Design the fixed axle for one gear inside an oil-filled gear case on a robot arm.
- Datum: the aluminium floor of the case, 14 mm thick, with a reamed 12 mm through hole square to it.
- On the axle sits one ball bearing, 12 × 28 × 8 mm. Its inner ring must lie from 4 to 12 mm above the floor and be held endways. It must come off from above without disturbing the axle.
- The gear pushes sideways with up to 1.6 kN at the bearing's middle, in either direction.
- The axle must not turn or work loose. Below the floor nothing may stick out.
- 800 a year.

The push acts 8 mm above the floor, so the pin bends by 1.6 kN × 8 mm = 12.8 N m where it enters the hole. On 12 mm diameter that is 12,800 / 170 = 75 MPa, easy for plain C45 without hardening, because the pin does not turn in anything.

It is turned from bar and ground on both seats. A 16 mm collar, 4 mm thick, rests on the floor and sets the bearing's height. Below it the shank is 12.03 mm, pressed into the reamed hole, and ends 0.5 mm short of the underside.

Above the collar the seat is ground to 11.980 to 11.990 mm, so that the inner ring slides on and off. Its bore may be anything from 11.992 to 12.000 mm, which leaves 0.002 to 0.020 mm of play; on a seat of 12.00 mm it could grip by 0.008 mm. The program draws the middle size, 11.985 mm. This seat is 7.8 mm long, 0.2 mm less than the ring. A washer under a screw in the M5 end thread therefore clamps the ring and not the pin.

CAD program (build123d, mm):

```python
"""Idler pin, drawn upside down about its own axis: the case's floor is at z = -88, and up from the floor is toward -z. GEAR_FLOOR and CHEEK_Z are heights in the case, counted upward."""

import math
from typing import NamedTuple
from build123d import *

FLIP = Rot(180, 0, 0)
AHEAD = Rot(0, 90, 0)
EDGE = 0.5
FACE_STOCK = 2
GEAR_GRIP = 0.03
SEAT_PLAY = 0.015  # off the bearing's nominal bore, so that its ring slides: the middle of 11.980 to 11.990
NIP = 0.2
PITCH = {4: 0.7, 5: 0.8, 6: 1, 8: 1.25, 10: 1.5, 12: 1.75, 16: 2, 20: 2.5}


class Holes(NamedTuple):
    """Holes that go into a face, whose z points out of the work. A seat is a spot face or counterbore (diameter, height) that ends at the face."""
    face: Location
    spots: list
    d: float
    depth: float
    pitch: float = 0
    blind: bool = False
    seat: tuple = ()
    reamed: bool = False

    def places(self, lift=0):
        return [self.face * Pos(x, y, lift) for x, y in self.spots]


class Gear(NamedTuple):
    module: float
    count: int
    z0: float
    z1: float
    shift: float = 0


class Key(NamedTuple):
    """DIN 6885: width and height, length, depth in the shaft. Form A has round ends; form B has square ones, and the round ends of its seat lie beyond them."""
    w: float
    length: float
    sunk: float
    form: str = "A"

    def seat_length(self):
        return self.length + (self.w if self.form == "B" else 0)


class Round(NamedTuple):
    """A turned piece: outside and bore as steps (diameter, from, to), its teeth, its keyseats (key, shaft diameter, middle) and the key of its bore."""
    outside: list
    bore: list = []
    gear: Gear = None
    keyseats: list = []
    keyway: Key = None
    holes: list = []
    edge: float = EDGE
    root: float = 0  # radius at the first shoulder


def polar(r, degrees):
    return r * math.cos(math.radians(degrees)), r * math.sin(math.radians(degrees))


def tapped(face, spots, d, depth, blind=True, seat=()):
    return Holes(face, spots, d, depth, PITCH[d], blind, seat)


def up(z):
    return Pos(0, 0, z)


def down(z):
    return up(z) * FLIP


BACKLASH = 0.05  # of the module, off each gear; this pin has no teeth
TRANSFER_GEAR, TRANSFER_DISTANCE = Gear(2, 26, -102, -90), 52
SMALL_SHAFT = 12  # here, the diameter of the reamed hole
CHEEK_Z = (74, 102)
GEAR_FLOOR = 88
IDLER_HOLE = Holes(up(GEAR_FLOOR), [(TRANSFER_DISTANCE, 0)], SMALL_SHAFT, GEAR_FLOOR - CHEEK_Z[0] + FACE_STOCK, reamed=True)
CROSS_BEARING = (28, 12, 8)
CROSS_SHOULDER = 16
IDLER_BEARING = TRANSFER_GEAR.z1 - CROSS_BEARING[2] - 2
IDLER_PIN = Round([(CROSS_BEARING[1] - SEAT_PLAY, IDLER_BEARING + NIP, TRANSFER_GEAR.z1 - 2), (CROSS_SHOULDER, TRANSFER_GEAR.z1 - 2, -GEAR_FLOOR),
                   (IDLER_HOLE.d + GEAR_GRIP, -GEAR_FLOOR, -CHEEK_Z[0] - 0.5)],
                  holes=[tapped(down(IDLER_BEARING + NIP), [(0, 0)], 5, 8)])


def half_section(points, rounds={}):
    """The section (r, z) of a body about z; rounds gives the radius at some of its corners, by their index."""
    with BuildSketch(Plane.XZ) as sketch:
        Polygon(*points, align=None)
        for k, radius in rounds.items():
            fillet(sketch.vertices().sort_by_distance((*points[k], 0))[0], radius)
    return sketch.sketch


def turned(points):
    return Solid.revolve(Face(Wire.make_polygon([(r, 0, z) for r, z in points])), 360, Axis.Z)


def block(x, y, z, edge=0):
    solid = Solid.make_box(x[1] - x[0], y[1] - y[0], z[1] - z[0], Plane((x[0], y[0], z[0])))
    return solid.fillet(edge, solid.edges()) if edge else solid


def contour(steps, inside=False, edge=EDGE):
    """(r, z) along stepped diameters, with each outer corner chamfered; a step lower than the chamfer becomes a lead-in."""
    way, points = -1 if inside else 1, []
    for k, (d, z0, z1) in enumerate(steps):
        r = d / 2
        before = way * (r - steps[k - 1][0] / 2) if k else math.inf
        after = way * (r - steps[k + 1][0] / 2) if k + 1 < len(steps) else math.inf
        points += [(r - way * edge, z0), (r, z0 + edge)] if before > edge + 0.05 else [(r, z0 + edge * (before > 0))]
        points += [(r, z1 - edge), (r - way * edge, z1)] if after > edge + 0.05 else [(r, z1 - edge * (after > 0))]
    return points


def stepped(outside, bore=(), edge=EDGE, open_start=False, open_end=False, root=0):
    """The half section of stepped diameters round a stepped bore; an open end has no chamfer, since teeth follow."""
    points = contour(outside, edge=edge)
    points[:2] = [(outside[0][0] / 2, outside[0][1])] if open_start else points[:2]
    points[-2:] = [(outside[-1][0] / 2, outside[-1][2])] if open_end else points[-2:]
    return half_section(points + (contour(bore, True, edge)[::-1] if bore else [(0, outside[-1][2]), (0, outside[0][1])]), {2: root} if root else {})


def drilled_depth(holes):
    return holes.depth + (3 * holes.pitch if holes.blind else 0)


def core_size(holes):
    return round(holes.d - holes.pitch + 0.01, 1) if holes.pitch else holes.d


def hole_tools(holes):
    r, core, depth = holes.d / 2, core_size(holes) / 2, drilled_depth(holes)
    mouth = [(0, holes.seat[1] + 0.1), (holes.seat[0] / 2, holes.seat[1] + 0.1), (holes.seat[0] / 2, 0), (r, 0)] if holes.seat else [(0, 1), (r, 1)]
    end = [(r, -holes.depth), (core, -holes.depth), (core, -depth), (0, -depth - 0.6 * core)] if holes.blind else [(r, -depth - 1), (0, -depth - 1)]
    tool = turned(mouth + end)
    return [place * tool for place in holes.places()]


def drill(*sets):
    """Cuts holes, with their seats; threads are plain, and a blind hole ends in the drill's point."""
    if sets:
        add([tool for holes in sets for tool in hole_tools(holes)], mode=Mode.SUBTRACT)


def half_tooth(count, shift, r):
    """Half the angle that a 20 degree involute tooth takes up at radius r, in modules."""
    pressure, base = math.radians(20), count / 2 * math.cos(math.radians(20))
    here = math.acos(min(base / r, 1))
    return math.degrees((math.pi / 2 + 2 * shift * math.tan(pressure) - BACKLASH) / count + math.tan(pressure) - pressure - math.tan(here) + here)


def toothed(gear):
    """The outline of a spur gear at its rear face, with a tooth on +x."""
    root, tip = gear.count / 2 - 1.25 + gear.shift, gear.count / 2 + 1 + gear.shift
    start = max(gear.count / 2 * math.cos(math.radians(20)), root)
    edges, step = [], 360 / gear.count
    for k in range(gear.count):
        at = lambda r, side, turn=0: (*polar(r * gear.module, (k + turn) * step + side * half_tooth(gear.count, gear.shift, r)), gear.z0)
        for side in (-1, 1):
            edges.append(Edge.make_three_point_arc(at(start, side), at((start + tip) / 2, side), at(tip, side)))
            if start > root:
                edges.append(Edge.make_line(at(root, side), at(start, side)))
        edges += [Edge.make_three_point_arc(at(tip, -1), at(tip, 0), at(tip, 1)), Edge.make_three_point_arc(at(root, 1), at(root, 0, 0.5), at(root, -1, 1))]
    return Face(Wire(edges))


def keyway_top(key, d):
    return d / 2 + key.w - key.sunk + 0.2


def cut_keyway(key, d, z0, z1):
    add(block((0, keyway_top(key, d)), (-key.w / 2, key.w / 2), (z0, z1)), mode=Mode.SUBTRACT)


def key_place(key, d, z):
    """Where a key lies in its shaft: x along the shaft, z outward."""
    return Pos(d / 2 - key.sunk, 0, z) * AHEAD


def keyseat_outline(key, place):
    with BuildSketch(Plane(place)) as sketch:
        SlotOverall(key.seat_length(), key.w)
    return sketch.sketch


sizes = IDLER_PIN

gear = sizes.gear
plain = [step for step in sizes.outside if not gear or step[1] != gear.z0]
with BuildPart() as piece:
    if plain:
        revolve(stepped(plain, (), sizes.edge, gear and gear.z1 == plain[0][1], gear and gear.z0 == plain[-1][2], sizes.root), Axis.Z)
    if gear:
        extrude(toothed(gear), gear.z1 - gear.z0, dir=(0, 0, 1))
    if sizes.bore:
        revolve(half_section(contour(sizes.bore, True, sizes.edge) + [(0, sizes.bore[-1][2]), (0, sizes.bore[0][1])]), Axis.Z, mode=Mode.SUBTRACT)
    for key, d, z in sizes.keyseats:
        extrude(keyseat_outline(key, key_place(key, d, z)), key.w, mode=Mode.SUBTRACT)
    if sizes.keyway:
        cut_keyway(sizes.keyway, *sizes.bore[0])
    drill(*sizes.holes)

result = piece.part
```
